The centring spring of an air-shifted valve is held between two identical loose seats. Whichever way the piston moves, it carries one seat along while the other rests on a fixed stop.

- Spring: 42.5 mm outside, 35.5 mm inside, pressing with 209 N at rest and 291 N at full stroke.
- Spring room: 44 mm bore. The seats slide 12.7 mm in it.
- Piston skirt through the seat: 30 mm.
- Fixed stops: in front, a shoulder that starts at 41.8 mm diameter; at the rear, a cup's rim from 38 to 42.8 mm.
- Moving stops: in front, a piston step of 35 mm; at the rear, a snap ring of 33.6 mm outside.
- The seat must catch both of its stops even when it lies off centre.
- Damp compressed air.
- Two per pump, 6,000 a year.

Each seat has to catch one stop near its outer edge and another near its bore, with the spring pressing between them. A flat ring does this at either end, so one stamping in 2 mm DC01 strip serves both. It is zinc-plated against the damp.

The outside is 43.7 mm. That leaves 0.15 mm all round in the room and overlaps the front shoulder by 0.95 mm. Below 42.1 mm, a ring lying 0.15 mm off centre on the skirt would miss the shoulder on one side. The 30.3 mm bore slides on the skirt and leaves the snap ring 1.65 mm to push on.

The snap ring is the worse case for bending, as it pushes 2.7 mm inside the spring's mean diameter of 39 mm. Taken as a twisted ring, the seat sees 6 × 291 × 2.7 / (2π × 2² × 15.15 × ln(43.7/30.3)) = 34 MPa. Half the thickness would give four times as much, 135 MPa, close to the 140 at which this steel may yield.

The model, in build123d:

```python
"""Spring seat."""

from build123d import *

SPRING_ROOM = 44
SEAT_T = 2
SKIRT_D = 30
SPRING_SEAT = SPRING_ROOM - 0.3, SKIRT_D + 0.3, SEAT_T


def rod(d, start, end, places=((0, 0),), mode=Mode.ADD):
    with Locations(*[(x, y, (start + end) / 2) for x, y in places]):
        Cylinder(d / 2, abs(end - start), mode=mode)


def bore(d, start, end, places=((0, 0),)):
    rod(d, start, end, places, Mode.SUBTRACT)


def ring(outside, inside, length, edge=0):
    with BuildPart() as part:
        rod(outside, 0, length)
        bore(inside, 0, length)
        if edge:
            chamfer(part.edges().filter_by(GeomType.CIRCLE), edge)
    return part.part


result = ring(*SPRING_SEAT)
```
